- Hangs a linear motor's coil under the carriage and houses its wiring board. 300 a year.
- Datum: x from the coil's middle, y from the yoke's front face, z from the coil's underside.
- Carriage: flat face at z 31.9; M4 screws from above at (-20, -14), (0, -14) and (20, -6); 3 mm dowels at (±29, -14).
- Coil blade: 9.8 mm thick, 70 mm wide, front edge at y -17.5; M3 screws from below at x ±15 and ±30, 3 mm dowels at x ±25, all at y -9.5. Thrust 150 N at y 17.
- Board: 57 x 19 x 1.6 mm, centred at y -24, M2.5 at x ±25; needs an earth contact.
- Cable: 6 mm in an 8 mm grommet, from -x at y -24, z 24.5.
- Bumpers strike both ends at y -28, z 4.9, with 1.6 kN; their tips are 217 mm apart and travel must exceed 140 mm.
- The yoke begins at y 0; a wall stands at y -52. A cover closes the underside.

Travel limits the length to 77 mm; I take 70, which gives 147 mm. Heat from the coil and the bumper's blow suit metal, so it is milled from 6061-T6 square bar and anodised black, with the board's ledges masked for the earth contact.

The coil seats in a step 9.8 mm high. Thrust acts 26.5 mm behind its dowels: 150 x 26.5 / 50 = 80 N on each as a couple, besides 75 N of the thrust itself, which is little.

Three pockets open from below. The board's room is 58 x 20 mm with its ledge at z 12.4. Above it is space for solder joints, and then a well up to z 28.5 where the cable's cores fan out. The well stops at y -19, in front of the carriage screws' threads.

The board's room leaves end walls 6 mm thick. Hung from its top alone, over the 16.5 mm in front of the coil, such a wall sees 1600 N x 7.5 mm / 99 mm³ = 121 MPa from the bumper, under half the yield of 6061-T6. The rear face stays 1.5 mm clear of the yoke.

CAD program (FreeCAD, mm):

```python
"""Coil holder."""

import FreeCAD as App
import Part
from FreeCAD import Vector

PITCH = {1.6: 0.35, 2: 0.4, 2.5: 0.45, 3: 0.5, 4: 0.7}
RUN_OUT = 2  # pitches of core hole under a blind thread
REAM_STOCK, REAM_RUN_OUT = 0.2, 1
LEAD_IN = 0.3
PRESS = -0.02
POCKET_R = 3.5  # inside corners of milled pockets


def row(count, pitch, middle=0):
    return [middle + (k - (count - 1) / 2) * pitch for k in range(count)]


def span(length, middle=0):
    return middle - length / 2, middle + length / 2


SEAT_Z = 9  # the yoke's underside; this and every other _Z count from the stage's underside, not the coil's
LOWER_T = 5  # the yoke's lower plate
SLOT_H = 20
UPPER_T = 10
SLOT_Z = SEAT_Z + LOWER_T
UPPER_Z = SLOT_Z + SLOT_H
RAIL_Z = UPPER_Z + UPPER_T
MAGNET_T = 5
MAGNET_SINK = 0.5
GAP_Z = SLOT_Z + SLOT_H / 2
BLOCK_TOP = 13
PAD_T = 12
RIB_T = 18
PAD_Z = RAIL_Z + BLOCK_TOP
TABLE_Z = PAD_Z + PAD_T
COIL_SCREWS = [(-20, -14), (0, -14), (20, -6)]  # x from the middle of the coil
HOLDER_PINS = [(x, -14) for x in row(2, 58)]
DOWEL_D = 3
DOWEL_L = 10
AIR_GAP = 0.6  # to each magnet row
BLADE_T = SLOT_H - 2 * (MAGNET_T - MAGNET_SINK + AIR_GAP)
BLADE_FRONT = -17.5
BLADE_Z = GAP_Z - BLADE_T / 2
BLADE_SCREW_Y = -9.5
BLADE_SCREWS = [(x, BLADE_SCREW_Y) for x in (-30, -15, 15, 30)]
BLADE_PINS = [(x, BLADE_SCREW_Y) for x in row(2, 50)]  # they take the thrust
HOLDER_L, HOLDER_FRONT, HOLDER_REAR = 70, -37, -1.5
HOLDER_H = TABLE_Z - RIB_T - BLADE_Z
ROOM_L, ROOM_Y, LEDGE_H = 58, (-34, -14), 12.4  # the board's room
WELL_L, WELL_STEP, WELL_REAR, WELL_H, WELL_R = 44, 15.5, -19, 28.5, 5  # the cable's room above it
COIL_THREAD, BLADE_THREAD, SMALL_THREAD = 9.5, 6.7, 5.2
COVER_R = 1
COVER_SCREWS = [(x, -25) for x in row(2, 64)]
INLET_Y, INLET_H, INLET_D, INLET_DEPTH = -24, 24.5, 8, 16
BOARD_Y = sum(ROOM_Y) / 2
BOARD_SCREW_X = row(2, 50)
UP = Vector(0, 0, 1)
DOWN = Vector(0, 0, -1)
LEFT = Vector(-1, 0, 0)


def rounded_patch(xs, ys, radius):
    """A rectangle between two x and two y, with round corners."""
    x0, x1 = xs[0] + radius, xs[1] - radius
    y0, y1 = ys[0] + radius, ys[1] - radius
    corners = [(x1, y1, 0), (x0, y1, 90), (x0, y0, 180), (x1, y0, 270)]
    arcs = [Part.makeCircle(radius, Vector(x, y, 0), UP, angle, angle + 90) for x, y, angle in corners]
    edges = []
    for k, arc in enumerate(arcs):
        edges += [Part.makeLine(arcs[k - 1].Vertexes[-1].Point, arc.Vertexes[0].Point), arc]
    return Part.Face(Part.Wire(edges))


def bore(part, point, normal, d, depth):
    return part.cut(Part.makeCylinder(d / 2, depth, point - normal * depth, normal))


def tapped(part, point, normal, d, depth):
    """A blind thread, with the core hole under it."""
    part = bore(part, point, normal, d, depth)
    return bore(part, point, normal, d - PITCH[d], depth + RUN_OUT * PITCH[d])


def pin_hole(part, point, normal, d, depth):
    """A reamed hole with its lead-in."""
    part = bore(part, point, normal, d, depth)
    return part.cut(Part.makeCone(d / 2, d / 2 + LEAD_IN, LEAD_IN, point - normal * LEAD_IN, normal))


def blind_pin_hole(part, point, normal, d, depth):
    part = pin_hole(part, point, normal, d, depth)
    return bore(part, point, normal, round(d) - REAM_STOCK, depth + REAM_RUN_OUT)


def holder_outline():
    return rounded_patch(span(HOLDER_L), (HOLDER_FRONT, HOLDER_REAR), COVER_R)


def holder_pockets():
    """From below, each with its height: the board's room, room for the solder joints, and the cable's well."""
    return [(rounded_patch(span(ROOM_L), ROOM_Y, POCKET_R), LEDGE_H), (rounded_patch(span(WELL_L), ROOM_Y, POCKET_R), WELL_STEP),
            (rounded_patch(span(WELL_L), (ROOM_Y[0], WELL_REAR), WELL_R), WELL_H)]


holder = holder_outline().extrude(UP * HOLDER_H)
# seat of the coil
holder = holder.cut(Part.makeBox(HOLDER_L, HOLDER_REAR - BLADE_FRONT, BLADE_T, Vector(-HOLDER_L / 2, BLADE_FRONT, 0)))
for pocket, height in holder_pockets():
    holder = holder.cut(pocket.extrude(UP * height)).removeSplitter()

for p in COIL_SCREWS:
    holder = tapped(holder, Vector(*p, HOLDER_H), UP, 4, COIL_THREAD)
for point, normal in [(Vector(*p, HOLDER_H), UP) for p in HOLDER_PINS] + [(Vector(*p, BLADE_T), DOWN) for p in BLADE_PINS]:
    holder = blind_pin_hole(holder, point, normal, DOWEL_D + PRESS, DOWEL_L / 2)
for p in BLADE_SCREWS:
    holder = tapped(holder, Vector(*p, BLADE_T), DOWN, 3, BLADE_THREAD)
for point in [Vector(*p, 0) for p in COVER_SCREWS] + [Vector(x, BOARD_Y, LEDGE_H) for x in BOARD_SCREW_X]:
    holder = tapped(holder, point, DOWN, 2.5, SMALL_THREAD)
holder = pin_hole(holder, Vector(-HOLDER_L / 2, INLET_Y, INLET_H), LEFT, INLET_D, INLET_DEPTH)

result = holder.removeSplitter()
Part.show(result)
```
